This is the visible top of a small camera drone, and it should look like a sports car. Millimetres; y aft from mid-body, z up from the ground.
- Sits on a deck at z 46: 22 wide at the nose (y −99), 63 amid, 42 at the tail (y 85).
- 1.7 mm screws from below at (±23.5, −58), (±23, −12), (±21.3, 65). Two more at (±10.5, −81) clamp a board whose top is at z 49.3; the camera and its brackets hang there, about 3 N in a hard landing.
- Front hinge cheeks, 19.6 wide at the rim, 18.5 at their top and pointing 30° forward of sideways, pass the rim near y −36, up to z 56.
- Roof carries a 27.6 square sensor at y 15, z 65, screws (8.6, 6.4) and (−8.6, 23.6), with a plug through the roof; a spoiler on feet at (±9, 79), z 63.2; a Ø6 button at y 44.8, stopped at z 61.5.
- Lamps below shine out at the nose, hood and sides (x ±28.9, y −5 to 28).
- 60,000 a year.

ABS, moulded with the cavity above and the core below. Nearly every opening faces up or down, and I keep it so on purpose. The side lights lie in a ledge at z 51 that looks upward, so their windows need no slide. Only the grille in the nose faces forward, and it takes the one slide.

The roof is 1.05 mm thick and the sides 1 mm. Behind the grille the wall is 1.2 mm, because a 0.2 mm recess frames the facets. The hood and window lines are also just 0.2 mm deep.

Long bosses hang from the roof to the deck, with 1.3 mm holes for the 1.7 mm screws. The two at the nose end at z 49.3, so they clamp the board and carry the camera. Holes 6 to 7 mm deep would leave all eight solid above: rods 3.6 mm across for the last 2 to 6 mm under a 1.05 mm roof, which would leave sink marks on the visible side. So the holes run on upward to the roof's underside, and 1.05 mm of plastic is left over them. The ring round each hole is still 1.1 mm thick where it meets the roof, so a faint mark may remain; the first mouldings must be looked at there. At 1.3 mm all the way, the longest core pin would stand 13 mm high, ten times its width, and would bend. So the six holes that start at the rim are 2 mm wide up to z 51 and 1.3 mm above, which leaves about 8.5 mm of thin pin at most. The pins' tips slant with the roof, so they are keyed against turning. A 7 mm screw would end at z 50.6 and hold nothing in these six, so I ask the chassis's designer for 11 mm screws there, which bite 3.6 mm. The two holes at the nose are 1.3 mm wide throughout and about 8 mm deep, and keep their 7 mm screws.

The curved roof gets level seats for the sensor and the spoiler. A collar with a Ø6.4 bore guides the button, and its underside at z 61.5 is the stop. The rim's notches for the hinge cheeks have 3° of draft, since the mould halves slide shut there.

CAD program (FreeCAD, mm):

```python
"""Canopy."""

import math
import FreeCAD as App
import Part
from FreeCAD import Vector

WALL = 1.0
SHUT_OFF = 3
PILOT = {1.4: 1.1, 1.7: 1.3, 2: 1.55}  # for thread-forming screws
CLEAR = {1.4: 1.6, 1.6: 1.8, 1.7: 2.0, 2: 2.3}
BOSS_D = 3.6
RIM = 46
CROWN = 66
PLAN = [(11, -99, 44), (28.5, -91, 13), (31.5, -55, 200), (31.5, 28, 80), (29.3, 44, 80), (28, 69, 15), (21, 85, 4)]
LEAN = [0.45, 0.42, 0.08, 0.04, 0.04, 0.05, 0.12, 0.04]  # of the canopy's wall before each corner, and of the tail
SHELL_SCREWS = [(23.5, -58), (23, -12), (21.3, 65)]
SHELL_BITE = 51  # the height from which these screws, 11 long, cut their thread
CANOPY_WALL, ROOF_HALF, GROOVE_W, GROOVE_DEPTH = 1.05, 33, 0.6, 0.2
ROOF = [
    (-102, 52.2, 4, 52.1, 5.5, 51.8, 47.5),
    (-90, 56.8, 8.5, 56.4, 10.2, 55.9, 50),
    (-77, 59.9, 14.3, 58.7, 16, 58, 52.5),
    (-62, 62.2, 19, 60.3, 21.3, 59.4, 55.5),
    (-45, 63.7, 20.6, 61.5, 24.2, 60.3, 57.4),
    (-28, 64.6, 20.6, 62.3, 25.3, 60.3, 57.2),
    (-10, 64.9, 20.2, 62.6, 26, 58.5, 54),
    (10, 64.7, 19.8, 62.5, 26.3, 56.5, 51),
    (30, 64.3, 19.4, 62.2, 26.5, 55.3, 49.5),
    (50, 63.8, 18.7, 61.7, 26.2, 54.4, 48.5),
    (70, 63.2, 18, 61, 25.3, 53.4, 47),
    (90, 62.8, 17.4, 60.2, 24.4, 52.6, 46),
]
LEDGE_Z, LEDGE_DRAFT = 51, 6
SCALLOP = [(27.5, -6), (34, -23), (40, -23), (40, 50), (34, 50), (27.5, 40)]
DOT_X, DOT_Y, DOT_PITCH, DOTS, DOT_W, DOT_L = 28.9, 11.7, 3.8, 9, 1.6, 2.6
EYE = [(22.2, -63.8, 0.8), (20.8, -67.4, 1), (24, -71.6, 4), (22.8, -79.4, 4), (16, -82.8, 5), (12, -90.6, 1.2), (17.5, -89.3, 8), (25, -85, 8), (27.2, -74, 12), (25.6, -68.3, 8)]
BAR_W, BAR_Y = 3.3, (-90.8, -50.2)
GRILLE_CENTRE = [(4.2, 47.6, 0.8), (6, 51.5, 0.8), (4.4, 53.6, 0.8)]  # x, z
GRILLE_FACETS = [
    [(7.2, 47.7), (10.9, 47.6), (12.9, 50.3), (12.6, 51.9), (8.1, 51.7), (7.2, 49.3)],
    [(13.6, 50.9), (17, 48.9), (20.8, 51), (20, 52.3), (13.4, 52)],
    [(11.8, 47.7), (16.1, 48.6), (13.4, 50.1)],
]
GRILLE_WALL = 1.2
GRILLE_BEZEL, BEZEL_W = [(7.2, 47.6), (11.8, 47.6), (17, 48.8), (21.6, 50.8), (20.2, 52.3), (8.1, 51.7), (7.2, 49.3)], 0.45
SCREEN = [(0, -11, 60), (18.4, -13.5, 4), (19, 20, 200), (18.3, 36, 0)]
SIDE_WINDOW = [(20.9, 0, 0), (26.2, -5.5, 0), (26.1, 40, 6), (21.8, 47, 1.2), (19.8, 43, 0)]
SCOOP = [(23.9, -50, 0), (29.9, -50, 0), (29.8, -28.2, 1.9), (25.7, -28.2, 1.9)]
SCOOP_Z, SCOOP_SLOPE = 59.8, (0.29, 0.03, 1)  # its floor's height at the first corner, and the way that the floor faces
INTAKE = [(26, -32.2, 0), (27.7, -30.6, 1.5), (29.4, -32.2, 0), (29.4, -28.6, 1.5), (26, -28.6, 1.5)]
HOOD_LINE = [(6.4, -96), (11.8, -85.5), (16.5, -75), (21.3, -62), (24.4, -49)]
NOSE_LINE_Y = -66
DECK_LINES = [(3.7, 49.5, 82), (11.4, 44, 76.2)]  # x, from y, to y
HAUNCH_LINE = [(24.5, 50), (22, 59), (19.6, 68)]
PILLAR_LINE = [(21.4, 42, 0), (21.4, 42.8, 0), (16.6, 44.6, 0), (16.6, 43.8, 0)]
BUTTON_Y = 44.8
BUTTON_D = 6
BUTTON_SEAT = 61.5
BLOCK_Y = 15
BLOCK_Z = 65
BLOCK_SCREWS = [(8.6, BLOCK_Y - 8.6), (-8.6, BLOCK_Y + 8.6)]
BLOCK_SEAT = 62.9
PLUG_WAY = [(-4.5, -10, 1), (2.6, -10, 1), (10, -2.6, 1), (10, 4.5, 1), (4.5, 10, 1), (-2.6, 10, 1), (-10, 2.6, 1), (-10, -4.5, 1)]
STRUT_X, STRUT_Y, STRUT_FOOT, STRUT_SEAT = 9, 79, 63.2, 60
FRONT_X, FRONT_Y, FRONT_TOP, FRONT_ANGLE = 56.8, -50.8, 52, -30
CHEEK_R, CHEEK_T, CHEEK_FLARE, CHEEK_GAP = 8.4, 3.8, 1.7, 0.2
BOARD_Z, BOARD_T = 48.5, 0.8
NOSE_SCREWS = [(-10.5, -81), (10.5, -81)]


def polar(r, angle, about=(0, 0)):
    return (about[0] + r * math.cos(math.radians(angle)), about[1] + r * math.sin(math.radians(angle)))


def mirrored(half):
    """Corners of the right side, followed by those of the left."""
    return [*half, *[(-x, *rest) for x, *rest in reversed(half) if x]]


def shrunk(corners, by):
    """Anticlockwise corners with every edge moved in; by is one size, or one for the edge before each corner."""
    count = len(corners)
    steps = by if isinstance(by, list) else [by] * count
    points = [Vector(c[0], c[1], 0) for c in corners]
    moved = []
    for k, corner in enumerate(corners):
        a, b = (points[k] - points[k - 1]).normalize(), (points[(k + 1) % count] - points[k]).normalize()
        turn = a.cross(b).z
        p = points[k] + (b * steps[k] - a * steps[(k + 1) % count]) * (1 / turn)
        r = corner[2] if len(corner) > 2 else 0
        moved.append((p.x, p.y, r and max(r - math.copysign(1, turn) * min(steps[k], steps[(k + 1) % count]), 0.3)))
    return moved


def line(start, end):
    return Part.LineSegment(start, end).toShape()


def bezier(*poles):
    curve = Part.BezierCurve()
    curve.setPoles(list(poles))
    return curve.toShape()


def spline(points):
    curve = Part.BSplineCurve()
    curve.interpolate(points)
    return curve.toShape()


def outline(corners):
    """A polygon whose corners (x, y, radius) are rounded."""
    points = [Vector(c[0], c[1], 0) for c in corners]
    bends = []
    for k, corner in enumerate(corners):
        p, r = points[k], corner[2] if len(corner) > 2 else 0
        if not r:
            bends.append((p, None, p))
            continue
        a, b = (points[k - 1] - p).normalize(), (points[(k + 1) % len(points)] - p).normalize()
        half = a.getAngle(b) / 2
        middle = p + (a + b).normalize() * (r / math.sin(half) - r)
        bends.append((p + a * (r / math.tan(half)), middle, p + b * (r / math.tan(half))))
    edges = []
    for k, (start, middle, end) in enumerate(bends):
        last = bends[k - 1][2]
        if (start - last).Length > 1e-6:
            edges.append(line(last, start))
        if middle:
            edges.append(Part.Arc(start, middle, end).toShape())
    return Part.Wire(edges)


def rect(x0, x1, y0, y1, r=0):
    return outline([(x0, y0, r), (x1, y0, r), (x1, y1, r), (x0, y1, r)])


def both(shapes):
    """Shapes of the right side with their twins on the left."""
    return [*shapes, *[shape.mirror(Vector(0, 0, 0), Vector(1, 0, 0)) for shape in shapes]]


def pair(places):
    return [(side * x, y) for x, y in places for side in (1, -1)]


def pad(wire, start, end):
    """Extrudes an outline between two heights."""
    return Part.Face(wire.translated(Vector(0, 0, start))).extrude(Vector(0, 0, end - start))


def nose_pad(wire):
    """Extrudes an outline, drawn in (x, z), through the nose."""
    upright = wire.rotated(Vector(0, 0, 0), Vector(1, 0, 0), 90)
    return Part.Face(upright.translated(Vector(0, -85, 0))).extrude(Vector(0, -17, 0))


def drafted(corners, start, end, draft):
    """Extrudes anticlockwise corners between two heights; the solid narrows towards the end by the draft."""
    tip = shrunk(corners, abs(end - start) * math.tan(math.radians(draft)))
    wires = [outline(corners).translated(Vector(0, 0, start)), outline(tip).translated(Vector(0, 0, end))]
    return Part.makeLoft(wires, True, True)


def pins(d, places, start, end, draft=0):
    """Round bosses or holes, d across at the start."""
    height = abs(end - start)
    way = Vector(0, 0, math.copysign(1, end - start))
    if draft:
        tip = d / 2 - height * math.tan(math.radians(draft))
        return [Part.makeCone(d / 2, tip, height, Vector(x, y, start), way) for x, y in places]
    return [Part.makeCylinder(d / 2, height, Vector(x, y, start), way) for x, y in places]


def roof(depth):
    """All that lies under the canopy's top skin, or that depth below it."""
    sections = []
    for y, crown, x1, z1, x2, z2, z3 in ROOF:
        right = [Vector(x - 0.4 * depth, y, z - depth) for x, z in ((x1, z1), (x2, z2), (ROOF_HALF, z3))]
        hood, fender, edge = right
        swell = Vector((fender.x + edge.x) / 2, y, fender.z + 0.18 * (edge.z - fender.z))
        foot = Vector(edge.x, y, RIM - 8 - depth)
        hood_l, fender_l, swell_l, edge_l, foot_l = [Vector(-p.x, p.y, p.z) for p in (hood, fender, swell, edge, foot)]
        sections.append(Part.Wire([
            bezier(hood_l, Vector(0, y, 2 * crown - z1 - depth), hood),
            line(hood, fender),
            bezier(fender, swell, edge),
            line(edge, foot),
            line(foot, foot_l),
            line(foot_l, edge_l),
            bezier(edge_l, swell_l, fender_l),
            line(fender_l, hood_l),
        ]))
    return Part.makeLoft(sections, True, False, False, 8)


def flanks(depth):
    """All that lies inside the canopy's nose, sides and tail, or that depth within them."""
    leans = LEAN + LEAN[-2:0:-1]
    wires = []
    for z in (RIM - depth, CROWN):
        corners = shrunk(mirrored(PLAN), [depth * math.hypot(1, k) + (z - RIM) * k for k in leans])
        wires.append(outline(corners).translated(Vector(0, 0, z)))
    return Part.makeLoft(wires, True, True)


def scoop(depth):
    """The hollow in the right fender, which deepens toward its intake."""
    above = Part.makeBox(100, 100, 100, Vector(-50, -50, 0))
    above.Placement = App.Placement(
        Vector(SCOOP[0][0], SCOOP[0][1], SCOOP_Z - depth),
        App.Rotation(Vector(0, 0, 1), Vector(*SCOOP_SLOPE)),
    )
    return pad(outline(shrunk(SCOOP, -depth)), RIM, CROWN).common(above)


def canopy_skin(depth):
    skin = flanks(min(depth, WALL)).common(roof(depth))
    flare = (CROWN - LEDGE_Z) * math.tan(math.radians(LEDGE_DRAFT))
    scallop = drafted(shrunk(SCALLOP, -depth - flare), CROWN, LEDGE_Z - depth, LEDGE_DRAFT)
    return skin.cut(both([scallop])).cut(both([scoop(depth)]))


def line_strip(points):
    """A narrow band along a smooth line."""
    inner, outer = ([Vector(x + side * GROOVE_W / 2, y, 0) for x, y in points] for side in (-1, 1))
    return Part.Wire([spline(inner), line(inner[-1], outer[-1]), spline(outer[::-1]), line(outer[0], inner[0])])


def panel_lines():
    """Hood, pillar and deck lines, the windscreen's frame and the side windows."""
    low, high = LEDGE_Z + 1, CROWN
    screen = mirrored(SCREEN)
    right = [line_strip(HOOD_LINE), line_strip(HAUNCH_LINE), outline(SIDE_WINDOW), outline(PILLAR_LINE)]
    right += [rect(x - GROOVE_W / 2, x + GROOVE_W / 2, *span) for x, *span in DECK_LINES]
    frame = pad(outline(screen), low, high)
    frame = frame.cut(pad(outline(shrunk(screen, GROOVE_W)), low, high)).cut(pad(rect(-19, 19, 35, 37), low, high))
    return both([pad(wire, low, high) for wire in right]) + [frame]


def bar_outline():
    r = BAR_W / 2
    y0, y1 = BAR_Y[0] + r, BAR_Y[1] - r
    return Part.Wire([
        Part.Arc(Vector(r, y1, 0), Vector(0, BAR_Y[1], 0), Vector(-r, y1, 0)).toShape(),
        line(Vector(-r, y1, 0), Vector(-r, y0, 0)),
        Part.Arc(Vector(-r, y0, 0), Vector(0, BAR_Y[0], 0), Vector(r, y0, 0)).toShape(),
        line(Vector(r, y0, 0), Vector(r, y1, 0)),
    ])


def grille():
    facets = both([nose_pad(outline(facet)) for facet in GRILLE_FACETS])
    return Part.makeCompound(facets + [nose_pad(outline(mirrored(GRILLE_CENTRE)))])


def grille_bezels():
    """The shallow recesses round the grille's three groups of facets."""
    sides = both([nose_pad(outline(shrunk(GRILLE_BEZEL, -BEZEL_W)))])
    centre = nose_pad(outline(shrunk(mirrored(GRILLE_CENTRE), -BEZEL_W)))
    return Part.makeCompound(sides + [centre]).cut(flanks(GROOVE_DEPTH))


def dots(x, y):
    w, l = DOT_W / 2, DOT_L / 2
    rows = [y + DOT_PITCH * (k - DOTS // 2) for k in range(DOTS)]
    return [pad(rect(x - w, x + w, row - l, row + l, 0.5), LEDGE_Z - 2, LEDGE_Z + 1) for row in rows]


def stub_notch():
    """The right side's way for the cheeks of the front stub, which flare toward the body."""
    def wall(side, x):
        near = polar(CHEEK_R + 0.8, FRONT_ANGLE + side * (90 - CHEEK_FLARE), (FRONT_X, FRONT_Y))
        slope = math.tan(math.radians(FRONT_ANGLE + side * (180 - CHEEK_FLARE)))
        return (x, near[1] + (x - near[0]) * slope)

    corners = [wall(-1, 27.5), wall(-1, ROOF_HALF), wall(1, ROOF_HALF), wall(1, 27.5)]
    return drafted(corners, RIM - 1, FRONT_TOP + CHEEK_GAP + CHEEK_T + 0.15, SHUT_OFF)


struts = pair([(STRUT_X, STRUT_Y)])

bosses = nose_pad(rect(-23, 23, RIM + 0.6, CROWN)).cut(flanks(GRILLE_WALL))  # backs the grille's bezels
bosses = bosses.fuse([
    *pins(BOSS_D + 0.1, pair(SHELL_SCREWS), CROWN, RIM, 0.5),
    *pins(BOSS_D + 0.1, NOSE_SCREWS, CROWN, BOARD_Z + BOARD_T, 0.5),  # the deck's nose hangs on them, with the camera
    *pins(4.4, BLOCK_SCREWS, BLOCK_SEAT, CROWN),
    *pins(3.8, struts, STRUT_SEAT, CROWN),
    *pins(BUTTON_D + 2.6, [(0, BUTTON_Y)], BUTTON_SEAT, CROWN),
])
# The screws' holes end at the skin, which solid rods would sink. Those from the rim start wider, for stiff core pins.
bosses = bosses.cut(pins(PILOT[1.7], pair(SHELL_SCREWS) + NOSE_SCREWS, RIM, CROWN))
bosses = bosses.cut(pins(CLEAR[1.7], pair(SHELL_SCREWS), RIM, SHELL_BITE))

# for the roof block and the spoiler
block_seat = pad(rect(-12, 12, BLOCK_Y - 12, BLOCK_Y + 12, 3), BLOCK_SEAT, BLOCK_Z)
block_seat = block_seat.cut(pad(rect(-11, 11, BLOCK_Y - 11, BLOCK_Y + 11, 2), BLOCK_SEAT, BLOCK_Z))
strut_seat = pad(rect(STRUT_X - 3, STRUT_X + 3, STRUT_Y - 2.4, STRUT_Y + 2.4, 0.5), STRUT_SEAT + 0.5, STRUT_FOOT)
seats = [block_seat, *pins(3.8, BLOCK_SCREWS, BLOCK_SEAT + 0.2, BLOCK_Z), *both([strut_seat])]

openings = [
    grille().cut(flanks(2 * CANOPY_WALL)),
    *both([pad(outline(EYE), LEDGE_Z + 1, CROWN), pad(outline(INTAKE), LEDGE_Z + 1, CROWN)]),
    pad(bar_outline(), LEDGE_Z + 1, CROWN),
    *both(dots(DOT_X, DOT_Y)),
    *both([stub_notch()]),
    pad(outline(PLUG_WAY), STRUT_SEAT - 1, CROWN).translated(Vector(0, BLOCK_Y, 0)),
    *pins(CLEAR[1.4], BLOCK_SCREWS + struts, STRUT_SEAT - 1, CROWN),
    *pins(BUTTON_D + 0.4, [(0, BUTTON_Y)], STRUT_SEAT - 1, CROWN),
]

lines = pad(rect(-ROOF_HALF + 1, ROOF_HALF - 1, -100, NOSE_LINE_Y), LEDGE_Z + 1, CROWN - 1)
lines = lines.cut(flanks(GROOVE_W))  # leaves a line along the nose's edge
lines = lines.fuse(panel_lines()).cut(roof(GROOVE_DEPTH))

part = canopy_skin(0).fuse(seats)
part = part.cut(canopy_skin(CANOPY_WALL).cut(bosses))
part = part.cut(openings).cut(lines)
part = part.cut(grille_bezels())

result = part.removeSplitter()
Part.show(result)
```
